Antenna arms on a rover's mast are steel tubes, 38 mm outside with 2 mm walls, and each is clamped between two plates by two M6 screws that pass right through it. This part sits inside the tube's foot so that tightening the screws doesn't crush the wall. Measured from the foot, one arm has its screws at 12 and 38 mm and the other at 12 and 50 mm, all in one plane; both tubes are straight for at least 150 mm, stand outdoors and shake as the rover drives, and 50 parts are needed a year, alike for both arms.

The tube's bore is 34 mm, so I turn a solid 6061 bar to 33.7 mm. It slides in by hand, and epoxy fills the gap and keeps it from rattling.

Solid bar backs the wall all round, where a sleeve on each screw would support it only at the hole.

Three 6.6 mm cross holes at 12, 38 and 50 mm let one plug suit both arms; the spare hole stays empty inside the tube. Between the last two, 5.4 mm of metal remains, enough for a part that is only squeezed.

The length is 64 mm, which carries the support 14 mm past the furthest screw and stays well short of the bend. Chamfered ends help it into the tube.

The part in CadQuery (millimetres):

```python
"""Arm plug. Keeps the bolts from crushing the tube"""

import cadquery as cq

CLEAR = {3: 3.4, 4: 4.5, 5: 5.5, 6: 6.6, 8: 9, 10: 11, 12: 12.5, 16: 16.5, 22: 22.5}
LEAD_IN = 0.8
ARM_D = 38
ARM_WALL = 2
ARM_BOLT = 12
LEFT_ARM, RIGHT_ARM = (50, 50, 282, 165, 38), (36, 39, 180, 305, 50)  # degrees off upright, degrees of bend, lengths before and after it, second bolt
ARM_PLUG = (ARM_D - 2 * ARM_WALL - 0.3, 64)

diameter, length = ARM_PLUG
plug = cq.Workplane("XY").circle(diameter / 2).extrude(length).edges("%CIRCLE").chamfer(LEAD_IN)

arm_bolts = (
    cq.Workplane("XZ")
    .pushPoints([(0, z) for z in (ARM_BOLT, LEFT_ARM[4], RIGHT_ARM[4])])
    .circle(CLEAR[6] / 2)
    .extrude(ARM_D / 2, both=True)
)

result = plug.cut(arm_bolts)
```
